At both ends of each drone leg, a 16 mm carbon strut enters a nylon neck of 20 mm diameter. The step between them catches grass and shows the joint. Design one collar that covers it at all four places; that makes 40 a year.

Measure from the neck's end face, along the strut. On the strut's side there is free length. On the neck's side a shoulder of 24 mm diameter begins 4.3 mm back at the upper joints, while the lower ones have more room. The collar goes on over the strut before the leg is fitted to the body, and is fixed to the strut for good. The upper joints are bolted and must still come apart. It carries no load beyond knocks in handling and landing. The legs should be easy to see in undergrowth, and are used outdoors in wet weather.

The collar follows the step with two bores: 20.3 mm over the neck and 16.3 mm over the strut. Each leaves 0.15 mm all round. On the strut this is for adhesive; on the upper necks it stays dry, so that the leg still comes out. The change between the bores stops the collar on the neck's end.

It laps 4 mm over the neck, because the upper joints offer only 4.3. Another 8 mm lies on the strut, for a total length of 12 mm.

Outside, it is 26 mm across over the neck, wide enough to hide the 24 mm shoulder's edge, and then tapers to 20 mm. The outer corners are rounded by 1.2 mm, and both bores have a lead-in.

On its own, the collar would still catch grass: its 20 mm end stands 2 mm proud of the strut, as high as the step it covers, and on the lower necks its mouth makes a new ledge of 3 mm. A thinner end wouldn't cure the first: the glue's gap of 0.15 mm, the lead-in of 0.5 mm and a printable wall of 0.8 mm still add up to a step of 1.45 mm. The mouth has to stay wide for the upper shoulders. So I have both filled with a sloping bead of thickened epoxy when the collar is glued on: 2 mm high and 4 mm long on the strut at all four places, and 3 mm high and 6 mm long on the two lower necks. That bonds the collar to these necks too, which does no harm, as only the upper joints must come apart. The upper mouths get none, since they stand only 1 mm proud of the shoulder and are rounded.

I have it sintered in PA12. The same shape could be turned, but it can share a print run with other nylon parts and needs no set-up of its own. It is painted orange, with the bores and both end faces masked to keep the fit and a clean surface for the glue.

CAD program (build123d, mm):

```python
"""Strut collar. It laps over the neck of a tee or socket, which ends at z = 0.
Beads of epoxy, not drawn here, slope from its ends to the strut and to the lower necks."""

from build123d import *

CUT = Mode.SUBTRACT
UPWARD = (Align.CENTER, Align.CENTER, Align.MIN)
LEAD_IN = 0.5
LEG_D = 16
BOND_PLAY = 0.3
NECK_D = 20
COLLAR_D, COLLAR_TOP_D, COLLAR_LENGTH, COLLAR_TAPER, COLLAR_LAP = 26, 20, 12, 8, 4


def facing(point, way):
    """A place whose Z axis points that way."""
    return Location(Plane(Vector(point), z_dir=Vector(way)))


def rod(d, start, end, mode=Mode.ADD):
    """A round boss or bore between two points."""
    run = Vector(end) - Vector(start)
    with Locations(facing(start, run)):
        Cylinder(d / 2, run.length, align=UPWARD, mode=mode)


def socket(d, mouth, floor):
    """A bore with a lead-in at its mouth."""
    rod(d, mouth, floor, CUT)
    with Locations(facing(mouth, Vector(floor) - Vector(mouth))):
        Cone(d / 2 + LEAD_IN, d / 2, LEAD_IN, align=UPWARD, mode=CUT)


with BuildPart() as collar:
    with BuildSketch(Plane.XZ.shift_origin((0, 0, -COLLAR_LAP))) as section:
        Polygon((0, 0), (COLLAR_D / 2, 0), (COLLAR_D / 2, COLLAR_LENGTH - COLLAR_TAPER), (COLLAR_TOP_D / 2, COLLAR_LENGTH), (0, COLLAR_LENGTH), align=None)
        fillet(section.vertices().filter_by(lambda corner: corner.X > 1), 1.2)
    revolve()
    socket(NECK_D + BOND_PLAY, (0, 0, -COLLAR_LAP), (0, 0, 0))
    socket(LEG_D + BOND_PLAY, (0, 0, COLLAR_LENGTH - COLLAR_LAP), (0, 0, 0))

result = collar.part
```
